An air piston raises and lowers four disc magnets in a switchable lifting magnet. Datum: the piston's lower face and axis.

- Aluminium cylinder: 90 mm bore, closed above. Its end is 47 mm above the datum in the low position. At least 25 mm of stroke is needed.
- Upper air port: a 3 mm hole in the side, 2 mm below that end. Air must reach the piston when it is fully up.
- Discs: 30 x 15 mm, centres at radius 24.5 mm, 90 degrees apart, poles alternating. They stand 12 mm below the datum, and their flux must close behind them.
- An aluminium cage round the discs is held by one central M6 screw.
- A fixed 6 mm pin at radius 30 mm, midway between two discs, reaches 18.6 mm above the datum in the low position.
- 6 bar on either side; airtight. Two per machine, 80 a year.

The flux must return through the piston, so it has to be soft steel. Free-cutting 11SMnPb30 turns easily and is nickel plated against rust.

Half of each disc's flux, from 353 mm² of face, crosses to each neighbour. Above the 3 mm deep disc seats, 15 mm of steel gives over 500 mm² between neighbours, even beside the pin's hole.

The body is 18 mm high, with a 74 mm boss 3 mm higher. The boss meets the cylinder's end and leaves a ring of space round it, into which the port opens. A height of 21 mm in all gives 26 mm of stroke.

Steel must not rub on aluminium, so the outside is 89.6 mm, with a groove 8.2 mm wide for a guide band. Above it, a groove with an 85 mm root squeezes a 3 mm O-ring by 0.5 mm. The pin's hole is 19 mm deep and ends 2 mm below the top, so it cannot leak. Its floor must be milled flat, as drawn: the point of a common 118 degree drill would go 1.95 mm deeper and leave only 0.05 mm of steel.

CAD program (build123d, mm):

```python
"""Piston. Soft steel: it is the back iron of the four discs, which stand north and south in turn"""

from math import cos, radians, sin
from typing import NamedTuple
from build123d import *

UP = (0, 0, 1)
ON_BASE = (Align.CENTER, Align.CENTER, Align.MIN)
COARSE = {3: 0.5, 4: 0.7, 5: 0.8, 6: 1, 8: 1.25, 10: 1.5, 12: 1.75, 14: 2}


class Drilling(NamedTuple):
    """A hole from its mouth along a direction. With a pitch it is tapped to its depth, and drilled three pitches further if it is blind."""
    at: tuple
    along: tuple
    d: float
    depth: float
    pitch: float = 0
    blind: bool = False
    sink: float = 0
    reamed: bool = False


def tapped(at, along, d, depth, blind=False, pitch=None):
    return Drilling(at, along, d, depth, pitch or COARSE[d], blind)


def polar(r, angle, z=0):
    return (r * cos(radians(angle)), r * sin(radians(angle)), z)


BORE_D = 90
POLE_D = 30
DISC_SEAT = 3
PISTON_H = 18
PISTON_BOSS = 3
POLE_TURN = 30
POLES = [polar(24.5, a)[:2] for a in range(POLE_TURN, 360, 90)]
PISTON_OUTSIDE = [(BORE_D - 0.4, 0, 0.6), (BORE_D - 0.4, PISTON_H, 1), (74, PISTON_H), (74, PISTON_H + PISTON_BOSS, 0.5)]
GUIDE_PIN_WAY = Drilling(polar(30, POLE_TURN + 45), UP, 6.5, 19)
DISC_SEATS = [Drilling((x, y, 0), UP, POLE_D + 0.2, DISC_SEAT) for x, y in POLES]
CAGE_THREAD = tapped((0, 0, 0), UP, 6, 10, True)
PISTON_SEAL, BAND_BORE, BAND_W, BAND_Z = (85, 3), 87, 8, 1.7  # O-ring and guide band
SEAL_GROOVE, BAND_GROOVE = (PISTON_SEAL[0], 11.8, 15.8), (BAND_BORE, BAND_Z - 0.1, BAND_Z + BAND_W + 0.1)  # root diameter, from, to


def at(point, axis=UP, x_dir=None):
    """The place whose z lies along axis."""
    return Plane(point, x_dir=x_dir, z_dir=axis).location


def half_section(outside, inside=None):
    """The section of a turned piece from rows of diameter, height and edge: a chamfer, or a radius if negative."""
    rows = [*outside, *reversed(inside or [(0, outside[0][1]), (0, outside[-1][1])])]
    if inside and inside[-1][1] < outside[-1][1]:
        rows.insert(len(outside), (0, outside[-1][1]))
    if inside and inside[0][1] > outside[0][1]:
        rows.append((0, outside[0][1]))
    with BuildSketch(Plane.XZ) as section:
        Polygon(*[(d / 2, z) for d, z, *_ in rows], align=None)
        for d, z, edge in (row for row in rows if len(row) == 3):
            corner = section.vertices().sort_by_distance((d / 2, z, 0))[0]
            chamfer(corner, edge) if edge > 0 else fillet(corner, -edge)
    return section.sketch


def ring_section(bore, d, z0, z1):
    return half_section([(d, z0), (d, z1)], [(bore, z0), (bore, z1)])


def groove(root, z0, z1):
    revolve(ring_section(root, root + 60, z0, z1), Axis.Z, mode=Mode.SUBTRACT)


def drill(*holes):
    """Takes drilled, tapped and countersunk holes out of the piece that is being built."""
    for hole in holes:
        mouth = at(hole.at, hole.along)
        with Locations(mouth):
            Cylinder(hole.d / 2, hole.depth, align=ON_BASE, mode=Mode.SUBTRACT)
            if hole.sink:
                Cone(hole.sink / 2, hole.d / 2, (hole.sink - hole.d) / 2, align=ON_BASE, mode=Mode.SUBTRACT)
        if hole.blind:
            core, depth = round(hole.d - hole.pitch + 0.01, 1), hole.depth + 3 * hole.pitch
            revolve(mouth * half_section([(core, 0), (core, depth), (0.1, depth + 0.3 * core)]), Axis(hole.at, hole.along), mode=Mode.SUBTRACT)


with BuildPart() as piston:
    revolve(half_section(PISTON_OUTSIDE), Axis.Z)
    groove(*SEAL_GROOVE)
    groove(*BAND_GROOVE)
    drill(*DISC_SEATS, GUIDE_PIN_WAY, CAGE_THREAD)

result = piston.part
```
